- Closes the service opening under the body of a crop-spraying drone, below the main battery terminals.
- Datum: centre of the opening, x to the right, y to the rear.
- The body's rim is level and about 2 mm wide. Its outer corners lie at (0, ±70) and (±52, ±38). At x = −52 it is broken from y = −28 to −6; the main lead's rubber bung, 8 mm thick, fills this gap, and the foam must seal on it too.
- Six bosses in the rim take 2.9 mm thread-forming screws at (±48, ±35.6) and (0, ±65).
- A 3 mm closed-cell foam sheet of the same outline lies between rim and hatch and must be squeezed to 2 mm all round.
- Water that collects round the terminals, at (20, −19) and (20, 13), must drain out.
- The battery passes underneath; 38 mm is free below the rim.
- Spray chemicals, fertiliser, hose rinsing; opened at the depot.
- 3,000 a year.

The foam pushes back all along the rim, while only six screws pull, up to 71 mm apart. The hatch therefore has to be stiff and flat: 1.5 mm aluminium 5052-H32, about 45 g. It is a plain outline with holes, so laser cutting makes it without a die or mould. It is deburred, to spare the foam and the hands, and anodised against fertiliser.

The outline follows the rim's six corners, rounded to 4 mm. The screw holes are 3.4 mm for 2.9 mm screws, which leaves room for scatter between the moulded bosses. At least 2.3 mm of metal remains between each hole and the edge.

A 4 mm hole at (0, 50) lets water out. It lies well clear of both terminals, so drips and dirt from below do not meet them directly. The foam needs the same hole.

CAD program (CadQuery, mm):

```python
"""Belly hatch."""

import cadquery as cq

M3_CLEAR = 3.4
HATCH = ((0, -70), (52, -38), (52, 38), (0, 70), (-52, 38), (-52, -38))
HATCH_SCREWS = [(x, y) for x in (-48, 48) for y in (-35.6, 35.6)] + [(0, -65), (0, 65)]
HATCH_T = 1.5
WEEP_D, WEEP_Y = 4, 50  # drains the well round the main terminals

result = (
    cq.Workplane("XY")
    .polyline(HATCH)
    .close()
    .extrude(HATCH_T)
    .edges("|Z")
    .fillet(4)
    .cut(cq.Workplane("XY").pushPoints(HATCH_SCREWS).circle(M3_CLEAR / 2).extrude(HATCH_T))
    .cut(cq.Workplane("XY").center(0, WEEP_Y).circle(WEEP_D / 2).extrude(HATCH_T))
)
```
